Where a pellet stove's 76.2 mm exhaust outlet passes through an 82.2 mm hole in the 1.21 mm sheet of the rear panel, something must close the gap and carry the outlet with the first metre of vent pipe, about 30 N. The panel has pilot holes for three 4.2 mm tapping screws with 8 mm heads, evenly spaced on a 50 mm radius round the hole's centre. The outlet belongs to a blower mounted on the firebox, so it may sit a little off that centre; it can reach 250 °C, and we need 2,000 a year.

The outlet's place depends on the firebox and the hole's on the panel, so the piece between them has to float before it is fixed. A flat ring does that: it slides over the pipe, finds its own centre and is then screwed down.

The bore is 76.6 mm, close enough to carry the pipe. The three screw holes are 6 mm for 4.2 mm screws, which lets the ring shift 0.9 mm any way, and the 8 mm heads still cover them.

With an outside diameter of 116 mm, the ring laps the panel by 17 mm all round and leaves 5 mm of metal outside each screw hole. I cut it by laser from 1.9 mm S235, stiffer than the panel it hangs on, and paint it. It needs no bends, and any of its three holes can go at the top.

The model, in FreeCAD:

```python
"""Vent collar. It carries the outlet and the vent on it; its wide holes let it find the outlet's centre"""

import FreeCAD as App
import Part
from FreeCAD import Vector

G14 = 1.9
WELD_GAP = 0.4
VENT = 76.2
VENT_COLLAR = 116

collar = Part.makeCylinder(VENT_COLLAR / 2, G14)
bore = Part.makeCylinder((VENT + WELD_GAP) / 2, G14)

holes = []
for i in range(3):
    hole = Part.makeCylinder(6 / 2, G14, Vector(VENT_COLLAR / 2 - 8, 0, 0))
    hole.rotate(Vector(0, 0, 0), Vector(0, 0, 1), i * 360 / 3)
    holes.append(hole)

collar = collar.cut([bore] + holes)

result = collar
Part.show(result)
```
